Pupils race a small quadcopter indoors, and this cage keeps its four propellers off gates and walls. Heights are from the top face of the 3 mm frame.

- Propellers: 63 mm across, on axes 61 mm from the centre along the diagonals. Blades reach 18.7 mm high, and 17.3 mm at the tips.
- Mounting: four frame arms, 5 mm wide at the end, run out under the propellers. Each has a 2.4 mm hole 43.3 mm beyond the motor's axis and ends at 45.9 mm.
- A 44 mm square canopy in the middle rises to 31.3 mm and stays uncovered.
- A 10 N press on top must not reach a blade. One corner must take 15 N up or down.
- The front must be recognisable.
- Outside limit: 205 mm square.
- Moulds open straight, without slides; 3,000 a year.

One moulding in PA6-GF30 does the whole job, since the glass gives thin ribs their stiffness. The ribs are mostly 2.2 mm wide and 4 mm deep, and the spokes 2 mm by 3.8 mm: depth counts by its cube, and the press comes from above. They taper 7° both ways from a parting at mid-height, so no slides are needed.

Rings and an eight-sided inner frame lie 26 mm up. The rim lies at 17.5 mm, level with the blade tips, where a post would strike. Spokes bow down between the two levels and clear the tips by about 5 mm. The rim's lobes have a 47 mm radius, 14.4 mm outside the tips at the inner face.

Each leg is a 4.4 mm boss with a pilot hole for a tapping screw from below. A blade behind the arm's end, with 0.3 mm of play, locates it. A tab on the rim marks the front. Over its knots the guard measures 183.3 mm.

The part in build123d (millimetres):

```python
"""Guard. z = 0 is the floor the quadcopter stands on, 27 mm below the frame's top face (DECK); the front is +y."""

import functools
from math import atan2, cos, degrees, radians, sin, sqrt, tan
from build123d import *

DIAGONAL = 122
ARM = DIAGONAL / 2
MOTOR = ARM * cos(radians(45))
ROTORS = {"front right": (45, 1, 15), "front left": (135, -1, 2), "rear left": (225, 1, 23), "rear right": (315, -1, 90)}  # arm, way of turning, first blade
QUARTERS = (0, 90, 180, 270)
FRAME_Z = 24
FRAME_T = 3
DECK = FRAME_Z + FRAME_T
ARM_END = 45.9
ROD, SPOKE_W, KNOT_D, KNOT_OUT, JUNCTION_R = 2.2, 2, 2.8, 1.5, 0.6
ROD_H, SPOKE_H, ROD_DRAFT, ROD_R = 4, 3.8, 7, 0.8
RING_R, RING_Z, OPENING = 19, DECK + 26, 42  # centre lines
RIM_Z = DECK + 17.5  # level with the blades' tips
LOBE_R, WAIST, WAIST_R, NUB_D, NUB_OUT = 47, 76.5, 18, 1.6, 0.4
BAR_Y, BAR_W, FRONT_RIB_X = 79.8, 3.2, 14.3
TAB_D, TAB_OUT, PIN_D, PIN_ROOT_D, PIN_X, PIN_L = 6.4, 2.3, 0.9, 2, 5.8, 1.6
PAD_T, PAD_PLAN = 1.7, ((31, 0.8), (35, 2.6), (LOBE_R, 3.2))  # along the arm, half width
LEG_AT = 43.3
LEG_D = 4.4
LEG_PILOT = 1.75
LEG_PILOT_L = 15
BLADE_T, BLADE_TOP_W, BLADE_FOOT_W, LEG_WEB, LEG_PLAY = 1.6, 6.2, 4.2, 1.2, 0.3
LEAD_IN = 0.3
ON = (Align.CENTER, Align.CENTER, Align.MIN)


def polar(radius, angle):
    return radius * cos(radians(angle)), radius * sin(radians(angle))


def motor_place(angle, z=0):
    """A motor's axis, with +x pointing out along its arm."""
    return Location((*polar(ARM, angle), z), (0, 0, angle))


ARMS = [motor_place(angle) for angle, _, _ in ROTORS.values()]


def inside_corners(sketch):
    """The corners of a flat outline at which a cutter can't reach in."""
    face, found = sketch.faces()[0], []
    for vertex in face.vertices():
        spot = Vector(vertex)
        ways = [e.tangent_at(0) if (e.position_at(0) - spot).length < 1e-5 else -e.tangent_at(1)
                for e in face.edges() if not e.is_closed and min((e.position_at(end) - spot).length for end in (0, 1)) < 1e-5]
        if len(ways) == 2 and (ways[0] + ways[1]).length > 0.05 and not face.is_inside(spot + (ways[0] + ways[1]).normalized() * 0.05):
            found.append(vertex)
    return found


def bow_radius(start, end):
    """Of a rib that leaves the rings' level flat at start and reaches the rim's at end."""
    return ((end - start) ** 2 + (RING_Z - RIM_Z) ** 2) / (2 * (RING_Z - RIM_Z))


SPOKES = [(arm * Rotation(0, 0, turn), RING_R, LOBE_R) for arm in ARMS for turn in (-45, 0, 45)]  # place, start, end
RIBS = [(Location((x, 0, 0), (0, 0, 90)), OPENING, BAR_Y) for x in (-FRONT_RIB_X, FRONT_RIB_X)] + [(Rotation(0, 0, -90), OPENING, WAIST)]
CHORD = MOTOR - sqrt(RING_R ** 2 - (MOTOR - OPENING) ** 2)
OCTAGON = [tuple(Vector(x, y).rotate(Axis.Z, turn))[:2] for turn in QUARTERS for x, y in ((OPENING, CHORD), (CHORD, OPENING))]


def bowed_rib(start, end):
    radius = bow_radius(start, end)
    with BuildPart(mode=Mode.PRIVATE) as rib:
        with BuildSketch(Plane.YZ.offset(start)) as section:
            with Locations((0, RING_Z)):
                half, crown = SPOKE_W / 2, SPOKE_W / 2 - SPOKE_H / 2 * tan(radians(ROD_DRAFT))
                Polygon((half, 0), (crown, SPOKE_H / 2), (-crown, SPOKE_H / 2), (-half, 0), (-crown, -SPOKE_H / 2), (crown, -SPOKE_H / 2), align=None)
            fillet([v for v in section.vertices() if abs(v.X) < half - 0.01], ROD_R)
        revolve(axis=Axis((start, 0, RING_Z - radius), (0, 1, 0)), revolution_arc=degrees(atan2(end - start, radius - RING_Z + RIM_Z)))
        split(bisect_by=Plane.YZ.offset(end + ROD / 4), keep=Keep.BOTTOM)
    return rib.part


def under_bow(start, end, more=0):
    """All that lies under a bowed rib's centre line, raised by more."""
    radius = bow_radius(start, end)
    return Solid.make_cylinder(radius + more, 40, Plane((start, -20, RING_Z - radius), z_dir=(0, 1, 0)))


def guard_top():
    with BuildSketch(mode=Mode.PRIVATE) as opening:
        Polygon(*OCTAGON, align=None)
    outside, inside = (offset(opening.sketch, way * ROD / 2, kind=Kind.INTERSECTION, mode=Mode.PRIVATE) for way in (1, -1))
    with BuildPart(mode=Mode.PRIVATE) as top:
        with BuildSketch(Plane.XY.offset(RING_Z)) as lattice:
            with Locations(*ARMS):
                Circle(RING_R + ROD / 2)
                Circle(RING_R - ROD / 2, mode=Mode.SUBTRACT)
            add(outside)
            add(inside, mode=Mode.SUBTRACT)
            fillet(inside_corners(lattice), JUNCTION_R)
        extrude(amount=ROD_H / 2, both=True, taper=ROD_DRAFT)
        fillet([e for e in top.edges() if abs(e.center().Z - RING_Z) > 0.4 * ROD_H], ROD_R)
    return top.part


def rim_plan(more):
    """The four lobes, their waists and the front bar, out to the rod's centre line and more."""
    with BuildSketch(mode=Mode.PRIVATE) as plan:
        with Locations(*ARMS):
            Circle(LOBE_R + more)
        Rectangle(2 * (WAIST + more), MOTOR)
        with Locations((0, -WAIST - more)):
            Rectangle(MOTOR, WAIST + BAR_Y + more * (1 + BAR_W / ROD), align=(Align.CENTER, Align.MIN))
        fillet([v for v in inside_corners(plan) if v.Y < MOTOR], WAIST_R - more)
        fillet(inside_corners(plan), 3)
    return plan.sketch


def guard_rim():
    outside, inside = rim_plan(ROD / 2), rim_plan(-ROD / 2)
    with BuildPart(mode=Mode.PRIVATE) as rim:
        with BuildSketch(Plane.XY.offset(RIM_Z)) as band:
            add(outside)
            with Locations((0, BAR_Y + BAR_W / 2 + TAB_OUT - TAB_D / 2)):
                Circle(TAB_D / 2)
            fillet(inside_corners(band), JUNCTION_R)
            add(inside, mode=Mode.SUBTRACT)
        extrude(amount=ROD_H / 2, both=True, taper=ROD_DRAFT)
        fillet([e for e in rim.edges() if abs(e.center().Z - RIM_Z) > 0.4 * ROD_H], ROD_R)
        with Locations(*[(side * (WAIST - ROD / 2 - NUB_OUT + NUB_D / 2), 0, RIM_Z) for side in (1, -1)]):
            Sphere(NUB_D / 2)
        with Locations(Plane((0, BAR_Y, RIM_Z), z_dir=(0, -1, 0), x_dir=(1, 0, 0))):
            with GridLocations(2 * PIN_X, 0, 2, 1):
                Cone(PIN_ROOT_D / 2, PIN_D / 2, BAR_W / 2 + PIN_L, align=ON)
    return rim.part


def guard_corner():
    """The pad on a diagonal spoke and the leg under it: a screw boss, and a blade that locates on the arm's end."""
    blade_x = ARM_END + LEG_PLAY
    with BuildPart(mode=Mode.PRIVATE) as pad:
        with BuildSketch():
            Polygon(*[(x, -y) for x, y in PAD_PLAN], *PAD_PLAN[::-1], align=None)
        extrude(amount=RING_Z + ROD)
        add(under_bow(RING_R, LOBE_R, PAD_T / 2), mode=Mode.INTERSECT)
        add(under_bow(RING_R, LOBE_R, -PAD_T / 2), mode=Mode.SUBTRACT)
    with BuildPart(mode=Mode.PRIVATE) as leg:
        with BuildSketch(Plane.XY.offset(DECK)):
            with Locations((LEG_AT, 0)):
                Circle(LEG_D / 2)
        extrude(amount=RING_Z - DECK, taper=-0.6)
        with BuildSketch(Plane.XY.offset(DECK)):
            with Locations((LEG_AT, 0)):
                Rectangle(blade_x - LEG_AT + 0.4, LEG_WEB, align=(Align.MIN, Align.CENTER))
        extrude(amount=RING_Z - DECK, taper=-0.6)
        lean = (RIM_Z - FRAME_Z) * tan(radians(0.6))
        for z, x, t, w in ((FRAME_Z, blade_x + 0.05, BLADE_T - 2 * lean, BLADE_FOOT_W), (RIM_Z, blade_x + 0.05 - lean, BLADE_T, BLADE_TOP_W)):
            with BuildSketch(Plane.XY.offset(z)):
                with Locations((x + t / 2, 0)):
                    RectangleRounded(t, w, 0.4)
        loft()
        add(under_bow(RING_R, LOBE_R, 0.5), mode=Mode.INTERSECT)
        with Locations((LEG_AT, 0, DECK)):
            Cone(LEG_PILOT / 2 + 0.05, LEG_PILOT / 2 - 0.1, LEG_PILOT_L, align=ON, mode=Mode.SUBTRACT)
            Cone(LEG_PILOT / 2 + LEAD_IN, LEG_PILOT / 2 - LEAD_IN, 2 * LEAD_IN, align=ON, mode=Mode.SUBTRACT)
        add(pad.part)
    return leg.part


@functools.cache
def make_guard():
    top, rim, corner = guard_top(), guard_rim(), guard_corner()
    ribs = [place * bowed_rib(start, end) for place, start, end in SPOKES + RIBS]
    with BuildPart(mode=Mode.PRIVATE) as knot:  # its outer flat takes a gate
        with Locations((KNOT_OUT + 0.3 - KNOT_D / 2, 0, 0)):
            Sphere(KNOT_D / 2, rotation=(0, 90, 0))
        split(bisect_by=Plane.YZ.offset(KNOT_OUT), keep=Keep.BOTTOM)
    with BuildPart() as guard:
        add([top, rim])
        add(ribs)
        with Locations(*ARMS):
            add(corner)
        with Locations(*[arm * Rotation(0, 0, turn) * Location((LOBE_R, 0, RIM_Z)) for arm in ARMS for turn in (-45, 45)]):
            add(knot.part)
    return guard.part


result = make_guard()
```
